- Inner half of a drone's starboard aileron, with the lever that moves all of it.
- Datum: the hinge axis; x outboard from the rib that ends the wing's cutout.
- It turns 20 degrees each way on a 6 mm tube that runs through both halves.
- The outer half is glued on at x 371. A fixed hinge eye, 6 thick and 11 across, stands there on the axis.
- It continues the wing's section: 18.7 thick at the axis and 55 long behind it at x 0; 15.3 and 45 at x 371. The axis is at mid-thickness.
- A fixed web stands 11 ahead of the axis.
- The pushrod's M3 shoulder screw must sit 24 below the axis, entering a face at x 17.5 from outboard.
- Rod force: 271 N at the servo's peak. Air load on the whole aileron: 0.6 N m.
- Outdoors, 40 a year.

The lever's force comes in at one end, so that is where the material goes. The first 19.5 mm are solid, and the lever grows out of them, 6 thick. At the skin it is 18 wide, where 271 N x 15 mm gives about 12 MPa, a quarter of what printed PA12 bears. Its eye has a 4 mm hole for a heat-set M3 insert.

The rest is hollow with a 1 mm wall, a 3 mm rib halfway and 8 mm of solid at the outer end for the glue joint. Printing makes surface and lever in one piece, with no joint between them to work loose. A 4 mm passage through all the ribs lets the powder out.

The nose is a half round about the axis, so the gap to the web, about 1.7 at the inner end, stays even as it turns. A notch 3.6 wide clears the hinge eye by 0.6.

The part in build123d (millimetres):

```python
"""Starboard inner aileron. The origin is at the wing's root and x runs to port: the brief's x 0 is x -600 here, outboard is -x, and the hinge axis lies at y 0, z 1.4."""

import math
from bisect import bisect
from collections import namedtuple
from functools import cache
from build123d import *

PORT, STARBOARD = SIDES = (1, -1)
BOND = 0.1  # glue line between cut faces
EDGE = 0.6  # half the thickness of a trailing edge
WING_LENGTH = 1760
WING = ((0, -216, 71, 45, 7), (WING_LENGTH, -72, 24, 14, 2))  # y from the aileron's hinge line
AILERON_X = (600, 1342)
AILERON_Z = 1.4
END_GAP = 0.6
HINGE_D = 6
HINGE_RIB_T = 6
FLAP_WALL = 1
MID_HINGE_X = sum(AILERON_X) / 2
EYE_D = 11
HORN = 24
HORN_T = 6
ARM_TOP = 17.5
CUT = Mode.SUBTRACT
Bore = namedtuple("Bore", "at along d depth thread sink reamed", defaults=[0, 0, False])  # thread: its tapped length; sink: its countersink across


def steps(first, last, pitch):
    count = max(round(abs(last - first) / pitch), 1)
    return [first + (last - first) * k / count for k in range(count + 1)]


@cache
def row_at(rows, s):
    """A table's values at station s, on curves that pass through its rows and never overshoot them."""
    rates = [[(v - u) / (b[0] - a[0]) for u, v in zip(a[1:], b[1:])] for a, b in zip(rows, rows[1:])]
    slopes = [rates[0], *([2 * p * q / (p + q) if p * q > 0 else 0 for p, q in zip(a, b)] for a, b in zip(rates, rates[1:])), rates[-1]]
    k = min(max(bisect([r[0] for r in rows], s) - 1, 0), len(rows) - 2)
    h = rows[k + 1][0] - rows[k][0]
    t = (s - rows[k][0]) / h
    return [(1 + 2 * t) * (1 - t) ** 2 * a + t * (1 - t) ** 2 * h * p + t * t * (3 - 2 * t) * b + t * t * (t - 1) * h * q
            for a, b, p, q in zip(rows[k][1:], rows[k + 1][1:], slopes[k], slopes[k + 1])]


def foil_point(rows, s, t, wall=0.0):
    """(y, z) on the aerofoil at station s, wall inside it: t is 1 and -1 at the upper and lower trailing edge, 0 at the nose."""
    if wall:
        here = Vector(foil_point(rows, s, t))
        way = (Vector(foil_point(rows, s, t + 0.001)) - Vector(foil_point(rows, s, t - 0.001))).normalized()
        inward = Vector(way.Y, -way.X)
        flare = (Vector(foil_point(rows, s + 0.5, t)) - Vector(foil_point(rows, s - 0.5, t))).dot(inward)
        return tuple(here + inward * wall * math.hypot(1, flare))[:2]
    front, back, thick, camber, edge = (*row_at(rows, s), EDGE)[:5]
    u = t * t
    half = 5 * thick * (0.2969 * abs(t) - 0.126 * u - 0.3516 * u**2 + 0.2843 * u**3 - 0.1036 * u**4) + edge * u  # NACA thickness form
    return front + (back - front) * u, math.copysign(half, t) + 6.75 * camber * u * (1 - u) ** 2


def foil_end(rows, s, wall, point=foil_point):
    """The t at which the room inside an aerofoil ends."""
    low, end = 0.5, 1.0
    while wall > 0 and end - low > 1e-5:
        t = (low + end) / 2
        upper, lower = (tuple(point(rows, s, side * t, wall))[-1] for side in SIDES)
        low, end = (t, end) if upper - lower > EDGE else (low, t)
    return end


def block(x0, x1, y0, y1, z0, z1):
    return Solid.make_box(abs(x1 - x0), abs(y1 - y0), abs(z1 - z0), Plane((min(x0, x1), min(y0, y1), min(z0, z1))))


def rod(a, b, d):
    a, b = Vector(a), Vector(b)
    return Solid.make_cylinder(d / 2, (b - a).length, Plane(a, z_dir=b - a))


def drill(holes):
    for hole in holes:
        add(rod(hole.at, Vector(hole.at) + Vector(hole.along) * hole.depth, hole.d), mode=Mode.SUBTRACT)
        if hole.sink:
            add(Solid.make_cone(hole.sink / 2, 0, hole.sink / 2, Plane(hole.at, z_dir=hole.along)), mode=Mode.SUBTRACT)


def flap_section(rows, s, wall):
    """What lies behind the hinge line of an aerofoil, with a round nose."""
    front, back = row_at(rows, s)[:2]
    ts = steps(math.sqrt(-front / (back - front)), foil_end(rows, s, wall), 1)
    upper, lower = ([Vector(s, *foil_point(rows, s, side * t, wall)) for t in (ts[0], sum(ts) / 2, ts[1])] for side in SIDES)
    nose = (upper[0] + lower[0]) / 2 - Vector(0, (upper[0] - lower[0]).length / 2)
    return Wire([Edge.make_three_point_arc(lower[0], nose, upper[0]), Edge.make_spline(upper), Edge.make_line(upper[2], lower[2]), Edge.make_spline(lower[::-1])])


def flap(rows, first, last, hinge_z, ends=(4, 4)):
    """A hollow surface with three ribs on its hinge tube; ends are the widths of the first and the last."""
    middle = (first + last) / 2
    with BuildPart() as surface:
        add(Solid.make_loft([flap_section(rows, s, 0) for s in (first, last)], ruled=True))
        for cell in ((first + ends[0], middle - 1.5), (middle + 1.5, last - ends[1])):
            add(Solid.make_loft([flap_section(rows, s, FLAP_WALL) for s in cell], ruled=True), mode=CUT)
        drill([Bore((first, y, hinge_z), (1, 0, 0), d, last - first) for y, d in ((0, HINGE_D + 2 * BOND), (8, 4))])
    return surface.part


def hinge_notch():
    half = HINGE_RIB_T / 2 + END_GAP
    return block(MID_HINGE_X - half, MID_HINGE_X + half, -20, EYE_D / 2 + 2, -20, 20)


@cache
def make_port_inner_aileron():
    face, eye = AILERON_X[0] + ARM_TOP, (0, AILERON_Z - HORN)
    with BuildPart() as aileron:
        add(flap(WING, AILERON_X[0] + END_GAP, MID_HINGE_X - BOND / 2, AILERON_Z, (ARM_TOP + 2, 8)))  # solid under the horn
        add(hinge_notch(), mode=CUT)
        with BuildSketch(Plane.YZ.offset(face)):
            Polygon((2, -4), (-4, eye[1]), (3, eye[1] - 3), (24, -2), align=None)
            with Locations(eye):
                Circle(4.5)
                Circle(2, mode=CUT)
        extrude(amount=-HORN_T)
    return aileron.part


port_piece = make_port_inner_aileron()

with BuildPart() as piece:
    add(port_piece)
    mirror(about=Plane.YZ, mode=Mode.REPLACE)

result = piece.part
```
